Design the piece that carries a control box between the two legs of a trolley's handrail.

- Legs: upright 26.9 mm pipe, centres 410 mm apart.
- Box: 80 x 160 x 60 mm, long side across the trolley, facing the standing worker at 45°. Four M4 screws enter its back on a 36 x 64 mm pattern. An M12 cable gland with a 15 mm hexagon sticks out of the back's centre.
- A 6 mm cable comes from the left leg and hangs under the bar on two 2.5 mm ties, 145 and 45 mm left of the middle.
- Load: a hand slapping the box's stop button, taken as 200 N square to the box's face. The button sits 14 mm above the middle of that face and 42 mm left of it.
- Damp air, gloved hands.
- One per trolley, 150 a year.

Bar and bracket are one piece of 5 mm S235, laser-cut with a single bend, so no separate bracket has to be aligned and welded. Against the damp, it is zinc-coated together with the rail after welding.

The bar is 383 mm long, the clear distance between the legs, and 28 mm high. With its ends welded, 200 N in the middle gives 200 x 383 / 8 = 9.6 N m, or 82 MPa across the 5 mm thickness. The slap also twists the bar, as it passes the bar's middle line at 77 mm: 200 x 77 = 15.4 N m, about half to each end. 7.7 N m on 0.296 x 28 x 5² = 207 mm³ is 37 MPa of shear. Together that is √(82² + 3 x 37²) = 104 MPa, under half of the steel's 235 MPa yield.

A tab 150 mm wide and 85 mm long is bent over at 45° and backs nearly the whole box. It has four 4.5 mm screw holes and a 20 mm hole that lets the gland's hexagon through. On either side of the tab the bar's top edge is cut down to where the bend begins, so the bend runs out freely.

Two 4.5 mm holes near the lower edge take the cable ties. Nothing else is fastened to the bar beside the tab, so it has no tapped holes or screws there.

The part in CadQuery (millimetres):

```python
"""Crossbar. The origin is the crease of the tab that carries the control box."""

import math
import cadquery as cq

RAIL_D = 26.9
TALL_Y = 205
CROSSBAR_H = 28
CROSSBAR_T = 5
TAB_L = 85
TAB_W = 150
BOX_TILT = 45
BOX_UP = 52
BOX_SCREWS = (36, 64)
CROSSBAR_TOP = -2 * CROSSBAR_T * math.tan(math.radians(45 - BOX_TILT / 2))  # from the crease of its tab
TIE_YS = (-145, -45)
TIE_UP = 7
TIE_HOLE = 4.5
GLAND_HOLE = 20

c, s = math.cos(math.radians(BOX_TILT)), math.sin(math.radians(BOX_TILT))
tab, top = cq.Plane(origin=(0, 0, 0), xDir=(c, 0, -s), normal=(s, 0, c)), CROSSBAR_TOP
t, r = CROSSBAR_T, 2 * CROSSBAR_T

bar = (
    cq.Workplane("XZ")
    .moveTo(0, top - CROSSBAR_H)
    .lineTo(0, top)
    .tangentArcPoint((r * s - r, top + r * c), relative=False)
    .lineTo(-TAB_L * c, TAB_L * s)
    .lineTo(-TAB_L * c - t * s, TAB_L * s - t * c)
    .lineTo((r - t) * s - r, top + (r - t) * c)
    .tangentArcPoint((-t, top), relative=False)
    .lineTo(-t, top - CROSSBAR_H)
    .close()
    .extrude(TAB_W / 2, both=True)
)
bar = bar.union(
    cq.Workplane("XY")
    .box(CROSSBAR_T, 2 * TALL_Y - RAIL_D, CROSSBAR_H, centered=(False, True, False))
    .translate((-CROSSBAR_T, 0, top - CROSSBAR_H))
)
bar = bar.cut(
    cq.Workplane(tab)
    .center(-BOX_UP, 0)
    .circle(GLAND_HOLE / 2)
    .extrude(-CROSSBAR_T)
)
bar = bar.cut(
    cq.Workplane(tab)
    .center(-BOX_UP, 0)
    .rarray(*BOX_SCREWS, 2, 2)
    .circle(2.25)
    .extrude(-CROSSBAR_T)
)
bar = bar.cut(
    cq.Workplane("YZ")
    .pushPoints([(y, top - CROSSBAR_H + TIE_UP) for y in TIE_YS])
    .circle(TIE_HOLE / 2)
    .extrude(-CROSSBAR_T)
)

result = bar
```
